Each of three identical blades connects a slide-on tool battery to a mower's wiring. Datum: the battery's end face, z = 0, with the battery above.

- Battery slot: takes a blade 0.8 thick, up to 9.6 wide and 17 deep, with a sprung contact.
- Plastic block: moulded round the blade from z = 0 down to z = -8.7; it must hold the blade when the battery is pushed on or pulled off, 20 N each way.
- Below the block: a standard 6.3 x 0.8 push-on connector (IEC 61210). The tab reaches it through a gasket and the battery well's floor, which end at z = -13; their slot is 8.4 wide.
- Current: 9 A peak, behind a 10 A fuse.
- Damp air, sometimes rain.
- 180,000 a year.

Both ends call for 0.8 mm, so one flat strip does the whole job without a bend. The upper part is 9 mm wide and stands 16 mm into the battery's slot, with rounded corners that lead it in across its width. The tail is a 6.3 mm tab with the small hole its connector snaps into. It stands 7 mm out of the well's floor, but a standard tab gives its connector at least 7.8 mm, so the connector's mouth must enter the slot by 0.8 mm. A bare connector, at most 7.8 mm wide, fits there; a sleeve over the mouth would stop at the floor, so any sleeve must end at least 1 mm short of the mouth.

Ends left square across their thickness would butt against the springs of the battery's contact and of the connector, and scrape them. So each end has a bevel on both faces, 0.2 mm deep over the last 1 mm, coined in the stamping die. It leaves the tip 0.4 mm thick.

Inside the block the plastic flows through a 3 mm hole, which anchors the blade against pulling. The step from 9 to 6.3 mm rests on plastic and takes the push.

Behind the bevels, the narrowest section, beside the tab's hole, is 3.7 mm², so 9 A gives 2.4 A/mm² and hardly any heat.

Brass C260 conducts well enough and is stiff enough to be pushed into a contact. It is stamped from strip, tumbled to remove burrs, and tinned against corrosion.

CAD program (build123d, mm):

```python
"""Battery terminal, drawn lying flat: x here is the brief's z, with the battery toward +x, and the thickness runs along z."""

from math import atan2, cos, radians, tan
from build123d import *

def outline(points, inset=0.0):
    """A closed outline with rounded corners, moved inward by inset."""
    spots = [Vector(p[0], p[1]) for p in points]
    hand = 1 if sum(a.cross(b).Z for a, b in zip(spots, spots[1:] + spots[:1])) > 0 else -1
    corners = []
    for k, p in enumerate(points):
        come, go = (spots[k] - spots[k - 1]).normalized(), (spots[(k + 1) % len(spots)] - spots[k]).normalized()
        turn = atan2(come.cross(go).Z, come.dot(go))
        left = Vector(-(come + go).Y, (come + go).X).normalized()
        corner = spots[k] + left * (hand * inset / cos(turn / 2))
        way = 1 if turn > 0 else -1
        r = max(p[2] - way * hand * inset, 0.3) if len(p) > 2 and p[2] else 0
        reach = r * tan(abs(turn) / 2)
        corners.append((corner - come * reach, corner + left * (way * r * (1 / cos(turn / 2) - 1)), corner + go * reach, r))
    edges = []
    for (start, middle, end, r), after in zip(corners, corners[1:] + corners[:1]):
        if r:
            edges.append(Edge.make_three_point_arc(start, middle, end))
        edges.append(Edge.make_line(end, after[0]))
    return Wire(edges)


def slab(points, z0, z1, inset=0.0, on=Plane.XY):
    return Solid.extrude(on.offset(z0) * Face(outline(points, inset)), on.z_dir * (z1 - z0))


def turned(points, inset=0.0):
    """A profile (r, z) revolved about z."""
    return Solid.revolve(Plane.XZ * Face(outline(points, inset)), 360, Axis.Z)


def bore(d, z0, z1, at=(0, 0), lead=0.0, draft=0.0):
    """A hole from its mouth at z0 to z1, with a lead-in; it narrows inward by the draft."""
    way = 1 if z1 > z0 else -1
    mouth = [(0, z0), (d / 2 + lead, z0), (d / 2, z0 + way * lead)] if lead else [(0, z0), (d / 2, z0)]
    return Pos(*at) * turned(mouth + [(d / 2 - abs(z1 - z0) * tan(radians(draft)), z1), (0, z1)])


CUT = Mode.SUBTRACT
TERMINAL_T = 0.8
TERMINAL = [(-20, -3.17, 0.8), (-7, -3.17), (-7, -4.5, 0.6), (16, -4.5, 3), (16, 4.5, 3), (-7, 4.5, 0.6), (-7, 3.17), (-20, 3.17, 0.8)]  # its tail is a 6.3 x 0.8 tab to IEC 61210
TERMINAL_HOLES = [(-16, 1.7), (-3.5, 3)]  # the tab's hole and the anchor's: place along x and diameter
TERMINAL_SIDE = [(-21, 0.4), (-18, -0.2), (14, -0.2), (17, 0.4), (14, 1), (-18, 1)]  # x, z; its slopes bevel both faces of each end, 0.2 deep over the last 1

with BuildPart() as terminal:
    add(slab(TERMINAL, 0, TERMINAL_T) & slab(TERMINAL_SIDE, -5, 5, on=Plane.XZ))
    add([bore(d, -1, TERMINAL_T + 1, (x, 0)) for x, d in TERMINAL_HOLES], mode=CUT)

result = terminal.part
```
